Compressed air at 0.5 MPa enters or leaves a hollow steel spindle through its end while the spindle is turned slowly by hand. This piece gives the spindle's O-ring a surface to seal on. It sits in a 30 mm steel bore, 20 mm deep, that ends on a step with a 25 mm hole. From the open end of that bore, the 24.7 mm spindle tail reaches 18 mm in. Its O-ring, of 2.5 mm cord in a groove 20.5 mm across, lies at 10 mm. The tail tilts slightly under load, and the air can carry moisture. Two go into each machine, 240 a year.

An O-ring that turns needs a smooth surface that won't rust, which a bored steel weldment can't promise. A separate brass bush can be finished on the lathe and pressed in after welding.

Its bore is turned to 25 mm, and the press fit closes it to about 24.95 mm. That leaves a radial gap of about 2.23 mm for the 2.5 mm cord, a squeeze of 11%, light enough for a turning seal. The tail has about 0.13 mm of room all round, so the O-ring touches the bush and the metal doesn't.

The outside is 30.05 mm, a 0.05 mm press fit, and the wall is 2.5 mm. The bush fills the 20 mm seat and stops on its step. A cone from 27 to 25 mm over the first 3 mm leads the O-ring in without cutting it. The far end has a 0.5 mm chamfer for pressing.

CAD program (CadQuery, mm):

```python
"""Seal bush."""

import cadquery as cq

FINE_EDGE = 0.5
TAIL_D = 25
TAIL_LEAD_IN = 3
SEAL_BUSH_D = 30
SEAL_BUSH_L = 20

d = SEAL_BUSH_D + 0.05
bush = (
    cq.Workplane("XZ")
    .polyline(
        [
            ((TAIL_D + 2) / 2, 0),
            (d / 2, 0),
            (d / 2, SEAL_BUSH_L - FINE_EDGE),
            (d / 2 - FINE_EDGE, SEAL_BUSH_L),
            (TAIL_D / 2, SEAL_BUSH_L),
            (TAIL_D / 2, TAIL_LEAD_IN),
        ]
    )
    .close()
    .revolve(360, (0, 0, 0), (0, 1, 0))
)

result = bush
```
